We need the tread piece of a mecanum wheel: nine a wheel, 36 a robot, 72,000 a year. It sits on a brass tube, 4 mm outside and 34.8 mm long, which turns freely on a pin.

The wheel has a radius of 37.5 mm. The tube's middle lies 30.5 mm from the wheel's axis, its own axis is at 45° to that, and the next roller follows after 40°. Fixed metal tabs stand 17.8 mm to each side of the tube's middle, and only the tube may rub on them.

The wheel should roll without bumps on hard, dry indoor floors and grip well enough to steer by. One roller at a time may carry 22 N.

Grip on hard floors calls for rubber. Natural rubber grips well and resists wear, and a sulphur-rich mix bonds to brass in the mould, so tread and tube become one piece without glue. 72,000 a year pays for a mould.

At its middle the roller must reach the wheel's radius: 2 × (37.5 − 30.5) = 14 mm diameter. A straight cylinder at 45° would stand out at its ends and bump. A flank with a radius of 37.5 + 30.5 = 68 mm brings the outline back to the wheel's circle, and the ends come out at 9.7 mm. That still leaves 2.8 mm of rubber over the tube.

The rubber is 34 mm long. It covers about 40° of the rim, which matches the spacing, so one roller hands over to the next. The tube stands out 0.4 mm at each end and keeps the rubber off the tabs. The end edges are rounded by 0.5 mm.

CAD program (OpenSCAD, mm):

```openscad
// Roller.

$fn = 96;

WHEEL_R = 37.5;
ROLLER_D = 14;
ROLLER_L = 34;
ROLLER_EDGE = 0.5;
ROLLER_ORBIT = WHEEL_R - ROLLER_D / 2;
ROLLER_ARC = WHEEL_R + ROLLER_ORBIT;  // gives the wheel a round outline
CORE_D = 4;

end = ROLLER_L / 2;
arc_x = ROLLER_D / 2 - ROLLER_ARC;  // centre of the outline's arc

// the edge rounding touches both the outline's arc and the end face
edge_y = end - ROLLER_EDGE;
edge_a = asin(edge_y / (ROLLER_ARC - ROLLER_EDGE));
edge_x = arc_x + (ROLLER_ARC - ROLLER_EDGE) * cos(edge_a);

ARC_STEPS = 48;
EDGE_STEPS = 12;

function arc_point(x, y, r, a) = [x + r * cos(a), y + r * sin(a)];

module section() {
    polygon(concat(
        [[CORE_D / 2, -end]],
        [for (i = [0 : EDGE_STEPS - 1])
            arc_point(edge_x, -edge_y, ROLLER_EDGE, -90 + (90 - edge_a) * i / EDGE_STEPS)],
        [for (i = [0 : ARC_STEPS])
            arc_point(arc_x, 0, ROLLER_ARC, edge_a * (2 * i / ARC_STEPS - 1))],
        [for (i = [1 : EDGE_STEPS])
            arc_point(edge_x, edge_y, ROLLER_EDGE, edge_a + (90 - edge_a) * i / EDGE_STEPS)],
        [[CORE_D / 2, end]]
    ));
}

module roller() {
    rotate_extrude() section();
}

roller();
```
